A hand ratchet must drive either way at the turn of a selector, with a single pawl. Take the hub's axis as datum.

The pawl rocks 10° to each side on a 2.5 mm pin, 7.9 mm from the axis, in a pocket 8.0 mm high whose flat floor lies 2.5 mm from the axis. Around it runs a ring with 36 V-shaped gaps of 80°, cut 0.85 mm deep into a bore of 22.3 mm.

A sprung plunger in the middle presses on the pawl's back with about 8 N. Its 1 mm round nose reaches 6.3 mm from the axis, 24° to one side or the other of the line through the pivot, and tips the pawl that way.

The handle gives up to 8 N·m, about 690 N at the teeth, all on one tooth. The tooth not in use must stay clear of the ring. Greased, some dust. 8,000 a year.

To drive both ways, the pawl is symmetrical about its pivot, with a tooth at each end. Each tooth is an 80° corner, like the gaps, and lies 7.9 mm from the pivot. Tipped by 10°, it fills a gap about 40° round from the pivot, while the other tooth stands 1 mm inside the ring's bore. Tips are rounded to 0.2 mm.

The back is flat, 2.4 mm behind the pivot, where the plunger's nose meets it off centre and tips it.

It is 7.8 mm high, with 0.2 mm of play in the pocket, and its 2.65 mm hole runs freely on the pin. On flanks at 40°, 690 N becomes 900 N, or about 46 MPa between hole and pin.

The outline is milled from flat 42CrMo4 with corners that a cutter reaches, then hardened to 48 HRC.

The part in FreeCAD (millimetres):

```python
"""Pawl, untipped. The origin is on the pivot, at the underside; the hub's axis lies at x = -PAWL_X."""

import FreeCAD as App
import Part
from FreeCAD import Vector
from math import cos, radians, sin, tan

FLANK = 40
PAWL_X = 7.9
PAWL_H = 7.8
PAWL_BACK = 2.4
PAWL_REACH = 12.05
PAWL_AT = 40
PAWL_TIP = 10
PAWL_HOLE = 2.65


def polar(radius, angle):
    return Vector(radius * cos(radians(angle)), radius * sin(radians(angle)), 0)


def pawl_outline():
    """A tooth at each end; tipped by PAWL_TIP, one of them lies in a gap of the ring."""
    tip = polar(PAWL_REACH, PAWL_AT + PAWL_TIP) - polar(PAWL_X, PAWL_TIP)
    heel = tip.y - (tip.x + PAWL_BACK) * tan(radians(PAWL_AT - FLANK + PAWL_TIP))
    knee = tip - polar(3, PAWL_AT + FLANK + PAWL_TIP)
    half = [(PAWL_BACK, 1.5, 1.5), (knee.x, knee.y, 3), (tip.x, tip.y, 0.2), (-PAWL_BACK, heel, 0.5)]
    return half + [(x, -y, r) for x, y, r in half[::-1]]


corners = pawl_outline()
points = [Vector(x, y, 0) for x, y, radius in corners]
pawl = Part.Face(Part.makePolygon(points + points[:1])).extrude(Vector(0, 0, PAWL_H))
for x, y, radius in corners:
    middle = Vector(x, y, PAWL_H / 2)
    edge = min(pawl.Edges, key=lambda e: e.CenterOfMass.distanceToPoint(middle))
    pawl = pawl.makeFillet(radius, [edge])

result = pawl.cut(Part.makeCylinder(PAWL_HOLE / 2, PAWL_H))
Part.show(result)
```
